Each driven wheel of a 45 kg indoor robot hangs on a sprung arm; 300 are needed a year. Sizes are from the pivot's centre, x towards the axle, z up.

- Pivot: two flanged bushes, 12 mm outside, flanges 1 mm thick, in a fork 26.4 mm wide.
- Axle: 16 mm round, centre at x 150, z 11, with a flat on top 6.5 mm above its centre. It is lowered in from above. An 8 mm clamp presses on the flat, with two M6 screws 30 mm apart along x.
- Spring: 24 mm outside, stands at x 208, z 6, round a fixed upright M6 bolt.
- Below x 208 a rubber stop has its top at z -14.
- Swing: 2.7° down, 4.8° up.
- Load: up to 220 N at the wheel, whose middle is 44 mm outboard; drive torque 10 N m.
- Indoor air, wet mopping.

The pivot and the axle must be parallel or the wheel scrubs, so the profile, the eye and the axle slot are milled from one steel block in a single set-up. Zinc plating guards it against mop water.

The arm is 24 mm wide, which leaves 0.4 mm of play in the fork between the bush flanges. The slot opens upward, so the motor drops in with its axle whole. The top face lies at z 17, half a millimetre under the axle's flat, so the clamp bears on the axle and not on the arm.

Under the slot 7 mm of steel remain. There load and drive torque bend the arm with 220 x 0.15 x 58 / 208 + 10 x 150 / 208 = 16.4 N m, which gives 84 MPa on 24 x 7 mm. The wheel's offset adds some 30 MPa of shear.

The clamp's screws bend the same 7 mm more than that, as each pulls 15 mm from the axle's middle. At the 10 N m usual for M6 a screw pulls some 8.3 kN, which makes 125 N m and over 600 MPa: the arm would stay bent. So the screws get only 2.5 N m, beyond what it takes to run them in. That gives 2.1 kN each, 31 N m and some 160 MPa, where S235 steel yields at 235 MPa; the wheel's load bends the other way, which leaves room for shocks. The clamp then presses with 4.2 kN on a flat 9.3 mm wide, and holds 4200 x 0.0047 = 19.7 N m against the drive's 10 N m.

The tail thins to 10 mm, between z -4 and 6, to make room for spring and stop. Its bolt hole is 11 mm, so the M6 bolt stays free as the arm tilts.

The part in FreeCAD (millimetres):

```python
"""Swing arm."""

import FreeCAD as App
import Part
from FreeCAD import Vector

SIDES = (-1, 1)  # left, right
PITCHES = {2.5: 0.45, 3: 0.5, 4: 0.7, 5: 0.8, 6: 1, 8: 1.25}
WHEEL_D = 170
AXLE_D = 16
AXLE_PLAY = 0.1
WHEEL_Z = WHEEL_D / 2
SWING_Z = 74
SWING_WIDTH = 24
SWING_AXLE = 150
SWING_TAIL = 208
AXLE_RISE = WHEEL_Z - SWING_Z
SWING_EYE_R = 11
SWING_TOP = 17
TAIL_TOP = 6
SWING_UNDER = -4
SWING_END = 224
SWING_ROD_HOLE = 11
CLAMP_PITCH = 30
SWING_OUTLINE = [(-SWING_EYE_R, -SWING_EYE_R), (14, -SWING_EYE_R), (32, SWING_UNDER), (SWING_END, SWING_UNDER), (SWING_END, TAIL_TOP), (190, TAIL_TOP), (178, SWING_TOP), (120, SWING_TOP),
                 (90, SWING_EYE_R), (-SWING_EYE_R, SWING_EYE_R)]
BUSH_D = 12


def drill(part, points, diameter, depth=None, top=0):
    """Holes into the part, down from a height; right through if no depth is given."""
    length = depth or 600
    base = top - depth if depth else top - length / 2
    return part.cut([Part.makeCylinder(diameter / 2, length, Vector(x, y, base)) for x, y in points])


def tap(part, points, size, depth, top=0):
    """Blind tapped holes, with the tap drill's run-out."""
    part = drill(part, points, size, depth, top)
    return drill(part, points, size - PITCHES[size], depth + 3 * PITCHES[size], top)


def extrude_outline(wire):
    """The full width of the arm from a closed wire at its -y side."""
    return Part.Face(wire).extrude(Vector(0, SWING_WIDTH, 0))


def round_corners(part, x_min, x_max, radius):
    """Fillet the edges that run across the arm between two x positions."""
    edges = [e for e in part.Edges if abs(e.CenterOfMass.y) < 0.01 and x_min < e.CenterOfMass.x < x_max]
    return part.makeFillet(radius, edges)


def axle_slot():
    """Slot for the wheel axle, open at the top."""
    y = -SWING_WIDTH / 2
    r = (AXLE_D + AXLE_PLAY) / 2
    low = AXLE_RISE + r - AXLE_D / 2
    high = low + AXLE_D
    left, right = SWING_AXLE - r, SWING_AXLE + r
    arc = Part.Arc(Vector(left, y, low), Vector(SWING_AXLE, y, low - r), Vector(right, y, low)).toShape()
    sides = Part.makePolygon([Vector(right, y, low), Vector(right, y, high), Vector(left, y, high), Vector(left, y, low)])
    return extrude_outline(Part.Wire([arc] + sides.Edges))


points = [Vector(x, -SWING_WIDTH / 2, z) for x, z in SWING_OUTLINE]
arm = extrude_outline(Part.makePolygon(points + points[:1]))
arm = round_corners(arm, -SWING_EYE_R - 0.01, -SWING_EYE_R + 0.01, SWING_EYE_R - 1)
arm = round_corners(arm, 0, SWING_TAIL, 12)
arm = round_corners(arm, SWING_END - 0.01, SWING_END + 0.01, 3)
arm = arm.cut(axle_slot())

arm = arm.cut(Part.makeCylinder(BUSH_D / 2, 2 * SWING_WIDTH, Vector(0, -SWING_WIDTH, 0), Vector(0, 1, 0)))
arm = drill(arm, [(SWING_TAIL, 0)], SWING_ROD_HOLE)
arm = tap(arm, [(SWING_AXLE + side * CLAMP_PITCH / 2, 0) for side in SIDES], 6, 12, SWING_TOP)

result = arm
Part.show(result)
```
